A spraying drone of 66.5 kg loaded stands on two of these, one on each side.

Datum: aircraft centre at ground level; x fore and aft, y outward, z up, mm.
- Two cast sockets hold it at the top. Their axes start at (±198,180,518) and run toward (±426,256,16.5). Bore 25.5, from 13.5 to 85 mm along the axis, with an M5 cross bolt at 55 mm.
- Cross braces clamp on at 352 mm along each axis: bore 25, M5 bolt through. Both bolts lie square to the axis, in an upright fore-and-aft plane.
- It stands on rubber sleeves, 33 mm outside, 24 mm bore, 70 mm long, centred at x=±280.
- Worst landing: three times loaded weight, 489 N per sleeve.
- Rough ground, stubble, crop chemicals.
- 40,000 a year.

Both socket axes and the line of the rubber feet lie in one leaning plane. One tube can therefore be two legs and the skid between them, with only two bends and no joint near the ground to catch stubble.

The clamps fix the outside at 25 mm. I choose a 1.5 mm wall in 6061-T6. The bend radius is 75 mm, three diameters; the tube is bent in the softer T4 temper and aged to T6 afterwards; annealed tube would not harden by ageing alone. A foot stands 105 mm inside the widest point of the bend, so a hard landing gives 489 N x 0.105 m = 51 N·m if the leg takes it alone. On a section modulus of 614 mm³ that is about 84 MPa, far below yield.

The 5.2 mm cross holes for sockets and braces are drilled in a jig after bending, so bending errors don't move them. At x = ±280 the feet lie on the straight part but for their last 5 mm, where the bends begin.

The part in build123d (millimetres):

```python
"""Landing frame."""

from collections import namedtuple
from math import atan2, copysign, cos, tan
from build123d import *

FRAME_Z = 518
LEG_TOP, LEG_FOOT, LEG_D, LEG_WALL, LEG_BEND = Vector(198, 180, FRAME_Z), Vector(426, 256, 16.5), 25, 1.5, 75
LEG_WAY = (LEG_FOOT - LEG_TOP).normalized()
LEG_START = 14
LEG_BOLT = 55
TEE_AT = 352
LEG_ACROSS = LEG_WAY.cross(Vector(0, 1, 0)).normalized()
Z = Vector(0, 0, 1)


def rounded(corners, inset=0):
    """The corners (x, y, radius) of a polygon, anticlockwise and moved in by inset: each a point, or an arc's start, middle and end."""
    if sum(a[0] * b[1] - a[1] * b[0] for a, b in zip(corners, [*corners[1:], corners[0]])) < 0:
        corners = corners[::-1]
    points, out = [Vector(c[0], c[1]) for c in corners], []
    for k, corner in enumerate(corners):
        u, v = (points[k] - points[k - 1]).normalized(), (points[(k + 1) % len(points)] - points[k]).normalized()
        turn = atan2(u.cross(v).Z, u.dot(v))
        inward = Z.cross(u + v).normalized()
        p = points[k] + inward * (inset / cos(turn / 2))
        if len(corner) < 3 or not corner[2]:
            out.append([p])
            continue
        r = max(corner[2] - inset * copysign(1, turn), 0.5)
        run = r * abs(tan(turn / 2))
        out.append([p - u * run, p + inward * copysign(r / cos(turn / 2) - r, turn), p + v * run])
    return out


def outline(corners, inset=0):
    """A sketch: the polygon with rounded corners."""
    parts, edges = rounded(corners, inset), []
    for here, ahead in zip(parts, [*parts[1:], parts[0]]):
        if len(here) == 3:
            edges.append(Edge.make_three_point_arc(*here))
        if (ahead[0] - here[-1]).length > 1e-6:
            edges.append(Edge.make_line(here[-1], ahead[0]))
    return Face(Wire(edges))


def profile(corners, inset=0):
    """A sketch of (r, z, radius) to revolve about z."""
    return Plane.XZ * outline(corners, inset)


def cut(*tools):
    add(list(tools), mode=Mode.SUBTRACT)


Drilled = namedtuple("Drilled", "at along d depth tap tap_depth ream sink", defaults=(0, 0, 0, 0))


def drill(holes):
    """Drilled, tapped and reamed holes, with the drill's point."""
    for h in holes:
        r = (h.ream or h.d) / 2
        mouth = [(h.tap / 2, 0), (h.tap / 2, h.tap_depth), (r, h.tap_depth)] if h.tap else [(h.sink / 2, 0), (r, h.sink / 2 - r)] if h.sink else [(r, 0)]
        tool = Solid.revolve(profile([(0, 0), *mouth, (r, h.depth), (0, h.depth + 0.6 * r)]), 360, Axis.Z)
        cut(Plane(Vector(h.at), z_dir=Vector(h.along)) * tool)


def ahead(point):
    """The like point at the front."""
    return Vector(-point.X, point.Y, point.Z)


SKID_PATH = [LEG_TOP + LEG_WAY * LEG_START, LEG_FOOT, ahead(LEG_FOOT), ahead(LEG_TOP + LEG_WAY * LEG_START)]
SKID_HOLES = [Drilled(end(LEG_TOP + LEG_WAY * s + LEG_ACROSS * (LEG_D / 2)), end(-LEG_ACROSS), 5.2, LEG_D + 1) for s in (LEG_BOLT, TEE_AT) for end in (Vector, ahead)]

with BuildPart() as part:
    with BuildLine() as path:
        FilletPolyline(*SKID_PATH, radius=LEG_BEND)
    with BuildSketch(Plane(SKID_PATH[0], z_dir=LEG_WAY)):
        Circle(LEG_D / 2)
        Circle(LEG_D / 2 - LEG_WALL, mode=Mode.SUBTRACT)
    sweep(path=path.line)
    drill(SKID_HOLES)

result = part.part
```
